This gear drives the output wheel of a tiny servo, so it is one of the hardest worked in the train. It turns on a fixed 1.0 mm steel pin and rests on a gear end 2.9 mm across; call that face zero.

Both mates share one axis, 4.65 mm away. The driver has 10 teeth, module 0.25, 22.5 degrees, shift 0.35, 3.16 mm over the tips, and ends at 1.4. The reduction is 2.7. The output wheel has 22 teeth, module 0.3, 25 degrees, 7.05 mm over the tips, from 1.5 to 3.75. The reduction there is 2.44.

Stall puts 78 N mm on the output wheel. The air may be damp; the teeth are greased.

The housing allows a radius of 3.65 mm up to 1.5, and 1.8 mm above that. A thrust face waits at 3.85, and we want 0.1 mm of float. Other wheels pass 0.25 mm underneath and may rise by 0.1. Quantity: 200,000 a year.

At stall the output wheel asks for 78 / 3.3 = 24 N from one small tooth. I use acetal, which keeps its strength in damp air, and let the pinion's 9 teeth run the full 2.25 mm of the wheel's face. Their root stress is an estimated 57 MPa against a yield of 67, so stall needs a test.

Nine teeth at 25 degrees need a shift of 0.2 to avoid undercut; they get 0.25. The pinion is 3.42 mm over the tips, which fits the 1.8 mm radius.

The driven wheel has 27 teeth, 7.12 mm over the tips. It is 1.3 mm thick and stays 0.2 mm under the output wheel. Its top is dished by 0.1 mm round the pinion.

The gear is moulded finished with a 1.03 mm bore. The gate is under the wheel, 2.2 mm from the axis, clear of the face it rests on. It is sunk 0.2 mm, so its scar can't touch the wheels passing below.

CAD program (CadQuery, mm):

```python
"""Fourth gear."""

import math
import cadquery as cq

DRAFT = 0.6
SLOPE = math.tan(math.radians(DRAFT))
LEAD_IN = 0.1
RUNNING = 0.03
OUTPUT_TO_B = 4.65
PIN_B_D = 1.0
BACKLASH, TIP_PLAY = 0.025, 0.05


def involute(angle):
    return math.tan(angle) - angle


def mesh(module, pinion, wheel, distance, angle, shift, pinion_d, wheel_d):
    """A shifted pinion, and the wheel that runs with it at that centre distance; pinion_d and wheel_d are measured over the tips."""
    alpha = math.radians(angle)
    working = math.acos(module * (pinion + wheel) / 2 * math.cos(alpha) / distance)
    shifts = (pinion + wheel) * (involute(working) - involute(alpha)) / (2 * math.tan(alpha))
    return ((module, pinion, shift, angle, pinion_d / 2, distance - wheel_d / 2 - TIP_PLAY),
            (module, wheel, shifts - shift, angle, wheel_d / 2, distance - pinion_d / 2 - TIP_PLAY))


_, WHEEL_4 = mesh(0.25, 10, 27, OUTPUT_TO_B, 22.5, 0.35, 3.16, 7.12)
PINION_4, _ = mesh(0.3, 9, 22, OUTPUT_TO_B, 25, 0.25, 3.42, 7.05)
HIGH = 13.75
WHEEL_4_TOP = 15.05
WHEEL_5_TOP = 17.5
WEB_HOLE_AT = 2.2
DISH_D = 5.4
DISH_DEPTH = 0.1
GATE_DIMPLE = 0.7
GATE_4_AT = 2.2
GATE_SUNK = 0.2


def polar(radius, degrees):
    return radius * math.cos(math.radians(degrees)), radius * math.sin(math.radians(degrees))


def drafted_pin(d, long, at, direction):
    """A drafted peg or core pin, d at its root."""
    return cq.Solid.makeCone(d / 2, d / 2 - long * SLOPE, long, cq.Vector(*at), cq.Vector(*direction))


def bore(d, long):
    """A straight bore along +Z with its lead-in."""
    r, ease = d / 2, LEAD_IN / 2
    return (
        cq.Workplane("XZ")
        .polyline([(0, 0), (r + ease, 0), (r, ease), (r, long), (0, long)])
        .close()
        .revolve(360, (0, 0), (0, 1))
    )


def toothed(teeth, tooth_at=None, gap_at=None):
    """A spur gear's outline, with a tooth or a gap in the direction given."""
    m, z, shift, angle, tip, root = teeth
    pitch, alpha = 360 / z, math.radians(angle)
    base = m * z / 2 * math.cos(alpha)

    def half_tooth(r):
        return math.degrees((math.pi / 2 + 2 * shift * math.tan(alpha) - BACKLASH / m / 2) / z + involute(alpha) - involute(math.acos(base / r)))

    def under(r):
        """How low an arc dips that is tangent to both flanks of a gap at the radius r."""
        gap = math.radians(pitch / 2 - half_tooth(r))
        return r * (math.cos(gap) - math.sin(gap) * math.tan(math.pi / 4 - (gap + math.acos(base / r)) / 2))

    start = min((base + (tip - base) * k / 500 for k in range(500)), key=lambda r: abs(under(r) - root))
    flank = [(r, half_tooth(r)) for r in (start + (tip - start) * (k / 4) ** 1.5 for k in range(5))]
    first = tooth_at if gap_at is None else gap_at + pitch / 2
    outline = cq.Workplane("XY").moveTo(*polar(start, first - flank[0][1]))
    for a in (first + k * pitch for k in range(z)):
        outline = (
            outline
            .spline([polar(r, a - half) for r, half in flank[1:]], includeCurrent=True)
            .threePointArc(polar(tip, a), polar(tip, a + flank[-1][1]))
            .spline([polar(r, a + half) for r, half in flank[-2::-1]], includeCurrent=True)
            .threePointArc(polar(root, a + pitch / 2), polar(start, a + pitch - flank[0][1]))
        )
    return outline.close()


thick = WHEEL_4_TOP - HIGH
high = WHEEL_5_TOP - HIGH
dish = cq.Solid.makeCone(DISH_D / 2 - DISH_DEPTH, DISH_D / 2, DISH_DEPTH, cq.Vector(0, 0, thick - DISH_DEPTH))

gear = (
    toothed(WHEEL_4, gap_at=180).extrude(thick)
    .cut(dish)
    .union(toothed(PINION_4, tooth_at=180).extrude(high))
    .cut(bore(PIN_B_D + RUNNING, high))
    .cut(drafted_pin(GATE_DIMPLE, GATE_SUNK, (0, -GATE_4_AT, 0), (0, 0, 1)))
    # a round tool mark in the dish
    .cut(drafted_pin(GATE_DIMPLE, DISH_DEPTH, (0, WEB_HOLE_AT, thick - DISH_DEPTH), (0, 0, -1)))
)

result = gear
```
